200,000 servo leads a year end in this plug, which goes into a radio receiver. Let x = 0 be the wire end, with x toward the receiver.

The receiver has three 0.64 mm square pins at 2.54 mm pitch. Its opening takes a body 8 wide and 2.7 thick, plus a key 1.4 high and 0.7 thick, flush with one broad face, on the signal side. The key must prevent reversed insertion.

Each wire carries a crimped socket contact, pushed in from the wire end. The contact is 10.65 long. Its tail is 1.5 wide. The front box is 1.2 wide and 0.92 high; a shoulder 1.32 high ends 6.15 behind the tip and is there to be caught. Contacts must click in, resist being pushed back by the pins, and come out again with a small tool. Owners plug and unplug by hand, outdoors.

The contacts need to snap in without extra parts, so the housing has its own latches. I mould it in PA6, which bends without breaking, with one slide from each end.

The body is 14 x 8 x 2.7 mm, with the key along one edge and a thicker ear at the wire end. Three ways of 1.8 x 1.6 mm take the contacts. Ahead of the latches they narrow to 1.4 mm and guide the front boxes.

Each latch is a finger 3.2 long, 1.5 wide and about 0.6 thick, freed by slots in one broad face. The shoulder lifts it by 0.3 mm, so the strain is 1.5 x 0.6 x 0.3 / 3.2² = 2.6%, brief enough for nylon. A ramp lets the contact pass, and the square end then stands 0.1 mm behind the shoulder. The open window lets a tool lift the finger.

The front wall is 0.75 thick. Its 0.8 mm holes open out to 1.8 mm funnels, which guide each pin into its contact.

The part in CadQuery (millimetres):

```python
"""Plug housing. X runs from the wires to the tip, Y toward the key; the latches lie on +Z."""

import cadquery as cq

DRAFT = 0.6
PLUG_L, PLUG_W, PLUG_T, PLUG_PITCH = 14, 8, 2.7, 2.54
KEY_H, KEY_T, EAR_L, EAR_CHAMFER = 1.4, 0.7, 1.6, 0.3
LATCH_ROOT, LATCH_TIP, LATCH_W, WINDOW_END, SLOT_DEPTH = 3.7, 6.9, 1.5, 8.3, 1
WAY_W = 1.8
WAY_T = 1.6
LATCH_RAMP = 1.6
BAY_W, BAY_FLOOR, BAY_ROOF = 1.4, -0.68, 0.42  # the way ahead of the latch
FRONT_T, MOUTH, FUNNEL = 0.75, 0.8, 1.8  # the front wall funnels each pin into its contact
CONTACT_W = 1.2
PLUG_WAYS = [-PLUG_PITCH, 0, PLUG_PITCH]


def level(z):
    return cq.Workplane("XY", origin=(0, 0, z))


def plug_ways():
    """The three ways, from the back: tall as far as the latch's window, and low ahead of it."""
    tall = (
        cq.Workplane("YZ")
        .pushPoints([(y, 0) for y in PLUG_WAYS])
        .rect(WAY_W, WAY_T)
        .extrude(WINDOW_END, taper=DRAFT)
    )
    low = (
        cq.Workplane("YZ", origin=(WINDOW_END, 0, 0))
        .pushPoints([(y, (BAY_FLOOR + BAY_ROOF) / 2) for y in PLUG_WAYS])
        .rect(BAY_W, BAY_ROOF - BAY_FLOOR)
        .extrude(PLUG_L - FRONT_T - WINDOW_END, taper=DRAFT)
    )
    return tall.union(low)


def plug_mouths():
    """The three funnels in the front wall."""
    front = cq.Workplane("ZY", origin=(PLUG_L, 0, 0)).pushPoints([(0, y) for y in PLUG_WAYS])
    funnels = front.rect(FUNNEL, FUNNEL).extrude((FUNNEL - MOUTH) / 2, taper=45)
    holes = (
        cq.Workplane("ZY", origin=(PLUG_L, 0, 0))
        .pushPoints([(0, y) for y in PLUG_WAYS])
        .rect(MOUTH, MOUTH)
        .extrude(FRONT_T)
    )
    return funnels.union(holes)


face = PLUG_T / 2
ear = cq.Workplane("XY", origin=(0, PLUG_W / 2, 0)).box(EAR_L, KEY_H, PLUG_T, centered=(False, False, True))
key = (
    level(face)
    .polyline([
        (0, PLUG_W / 2),
        (PLUG_L, PLUG_W / 2),
        (PLUG_L - KEY_H, PLUG_W / 2 + KEY_H),
        (0, PLUG_W / 2 + KEY_H),
    ])
    .close()
    .extrude(-KEY_T)
)
plug = (
    cq.Workplane("XY")
    .box(PLUG_L, PLUG_W, PLUG_T, centered=(False, True, True))
    .union(ear)
    .union(key)
    .edges("|Z").edges("<X").edges(">Y")
    .chamfer(EAR_CHAMFER)
    .cut(plug_ways())
    .cut(plug_mouths())
)

# three latch fingers, freed by slots and a window
fingers = (
    level(face)
    .pushPoints([((LATCH_ROOT + LATCH_TIP) / 2, y) for y in PLUG_WAYS])
    .rect(LATCH_TIP - LATCH_ROOT, LATCH_W)
    .extrude(-SLOT_DEPTH)
)
slots = (
    level(face)
    .moveTo((LATCH_ROOT + WINDOW_END) / 2, PLUG_PITCH + WAY_W / 2 + 0.1 - PLUG_W / 2)
    .rect(WINDOW_END - LATCH_ROOT, PLUG_W)
    .extrude(-SLOT_DEPTH)
    .cut(fingers)
)
plug = plug.cut(slots)
for y in PLUG_WAYS:
    ramp = (
        cq.Workplane("XZ", origin=(0, y, 0))
        .polyline([(LATCH_TIP - LATCH_RAMP, WAY_T / 2), (LATCH_TIP, BAY_ROOF), (LATCH_TIP, WAY_T / 2)])
        .close()
        .extrude(CONTACT_W / 2, both=True)
    )
    plug = plug.union(ramp)

result = plug
```
